- Shuts off the outer end of an auger's rear bearing from dust and wet, and lets grease in.
- Datum: the housing's outer face, 230 mm in diameter.
- Bearing: 140 mm outside and 80 mm bore, its side flush with the datum. Its outer ring must stay free to slide outward as the 3 m auger warms.
- The shaft's end, 80 mm in diameter, stands 8 mm proud of the datum and turns at 20 rpm.
- Five M10 × 55 countersunk screws on a 200 mm circle hold cover and housing together. They pass through 28 mm of housing into a tapped wall 10 mm thick.
- Grease comes from an M6 nipple.
- Needed: 24 a year.

The screws set the thickness. Of their 55 mm, the housing takes 28 and the wall's thread 10, so a 17 mm cover uses the full thread. I turn it from S355 at 230 mm diameter, to match the housing.

A recess 142 mm across and 11 mm deep does two jobs. It is wider than the bearing, so the outer ring can slide into it. It also leaves 3 mm in front of the shaft's end. A 3 m auger that warms by 50 K grows by 1.8 mm, so the shaft does not touch. Six millimetres of metal remain behind the recess, enough for the nipple's thread.

The screw heads sit flush in 22.4 mm countersinks, which just fit inside the rim's 3 mm chamfer. The nipple is 60 mm below the centre. There it opens beside the gap between the bearing's rings, not onto the shaft's end. The outside is painted.

The part in OpenSCAD (millimetres):

```openscad
// Rear bearing cover.

$fn = 192;

FLANGE_D = 230;
FLANGE_PCD = 200;
FLANGE_SCREWS = 5;
FLANGE_HOLE_D = 11;
COVER_T = 17;
COVER_EDGE = 3;
COVER_RECESS = [142, 11];
COVER_SINK = 22.4;
COVER_NIPPLE = [0, -60];
NIPPLE_HOLE_D = 6;
eps = 0.01;

// A round plate on z = 0 with both rims chamfered.
module chamfered_disc(d, h, edge) {
    r = d / 2;
    rotate_extrude()
        polygon([
            [0, 0], [r - edge, 0], [r, edge],
            [r, h - edge], [r - edge, h], [0, h]
        ]);
}

// A through hole with a 90 degree countersink at the top face.
module countersunk_hole(d, sink, h) {
    r = d / 2;
    R = sink / 2;
    rotate_extrude()
        polygon([
            [0, -eps], [r, -eps], [r, h - (R - r)],
            [R + eps, h + eps], [0, h + eps]
        ]);
}

difference() {
    chamfered_disc(FLANGE_D, COVER_T, COVER_EDGE);

    translate([0, 0, -eps])
        cylinder(d = COVER_RECESS[0], h = COVER_RECESS[1] + eps);

    for (k = [0 : FLANGE_SCREWS - 1])
        rotate([0, 0, 90 + 360 * k / FLANGE_SCREWS])
            translate([FLANGE_PCD / 2, 0, 0])
                countersunk_hole(FLANGE_HOLE_D, COVER_SINK, COVER_T);

    translate([COVER_NIPPLE[0], COVER_NIPPLE[1], -eps])
        cylinder(d = NIPPLE_HOLE_D, h = COVER_T + 2 * eps);
}
```
